Two springs store the energy that closes a circuit breaker, and each is compressed by a crank of 20 mm throw, which needs a pin to carry the spring's upper seat. Measured from the crank's outer face, a loose spacer ring 4.8 mm long comes first, then the seat, 26 mm wide with its middle at 18 mm; both are bored 14 mm, the crank itself is 12.7 mm thick with a 12 mm hole, and fixed parts begin at 40 mm. The charged spring presses with 1020 N, the seat turns once round the pin in every cycle and is thrown through half a turn in a fraction of a second at closing, and we build 2,000 such cranks a year.

The pin is held at one end only, so bending at the crank's face comes first. There, 0.5 mm inside the crank, an undercut leaves 11.04 mm of the spigot, with a section modulus of 132 mm³, and 1020 N × 18.5 mm = 18,900 N mm gives 143 MPa. That is modest for hardened steel, even if the groove's notch effect doubles it, but it returns with every closing and comes with a jolt, and the seat rubs on the same pin under full load. I therefore chose 42CrMo4, turned, hardened and ground.

The spigot is 12.04 mm, a press fit through the crank's 12.7 mm but for 1 mm at the undercut. The journal is 13.94 mm, which runs freely in the 14 mm bore, and its step against the crank's face sets the depth of pressing. It is 31.2 mm long, 0.4 mm more than spacer and seat together, so neither is pinched.

Both ground shoulders have a round undercut of 0.5 mm radius, one in the spigot beside the step, the other in the journal beside the head. Without them the wheel leaves a rounded corner at each, and the one at the spigot's root meets the edge of the crank's hole before the step can seat.

A head 20 mm across and 2.5 mm thick keeps the seat on, with no clip to be shaken off. The pin then ends 33.7 mm from the crank, clear of the fixed parts.

The model, in build123d:

```python
"""Crank stud."""

from build123d import *

BLOCK_T = 12.7
RUN = 0.06
PRESS = 0.04
RELIEF_R = 0.5
CRANK_X = 69.3
CLOSING_X = 100
CUT = Mode.SUBTRACT


def outline(*corners):
    """A polygon; a corner's third number is its radius."""
    points = [c[:2] for c in corners]
    if sum(a[0] * b[1] - a[1] * b[0] for a, b in zip(points, points[1:] + points[:1])) < 0:
        points.reverse()
    with BuildSketch() as s:
        Polygon(*points, align=None)
        for c in corners:
            if len(c) > 2 and c[2]:
                fillet(s.vertices().sort_by_distance((*c[:2], 0))[0], c[2])
    return s.sketch


def circles(d, *centres):
    with BuildSketch() as s:
        with Locations(*(centres or [(0, 0)])):
            Circle(d / 2)
    return s.sketch


def spindle(start, *steps, bore=0, lead=0.4):
    """Revolves steps of (diameter, length) about Z, with a lead-in at both ends."""
    z, points = start, []
    for d, length in steps:
        points += [(d / 2, z), (d / 2, z + length)]
        z += length
    first, last = points[0][0], points[-1][0]
    if lead:
        points = [(first - lead, start), (first, start + lead), *points[1:-1], (last, z - lead), (last - lead, z)]
    revolve(Plane.XZ * outline((bore / 2, start), *points, (bore / 2, z)), Axis.Z)


def turned(start, *steps, bore=0, lead=0.4, reliefs=()):
    """reliefs: diameter and place of round undercuts, into which the grinding wheel runs out at a shoulder."""
    with BuildPart() as p:
        spindle(start, *steps, bore=bore, lead=lead)
        for d, z in reliefs:
            revolve(Plane.XZ * circles(2 * RELIEF_R, (d / 2, z)), Axis.Z, mode=CUT)
    return p.part


spigot, journal, length = 12 + PRESS, 14 - RUN, CLOSING_X + 13.2 - CRANK_X - BLOCK_T  # length: of the journal
result = turned(-BLOCK_T, (spigot, BLOCK_T), (journal, length), (20, 2.5), reliefs=[(spigot, -RELIEF_R), (journal, length - RELIEF_R)])
```
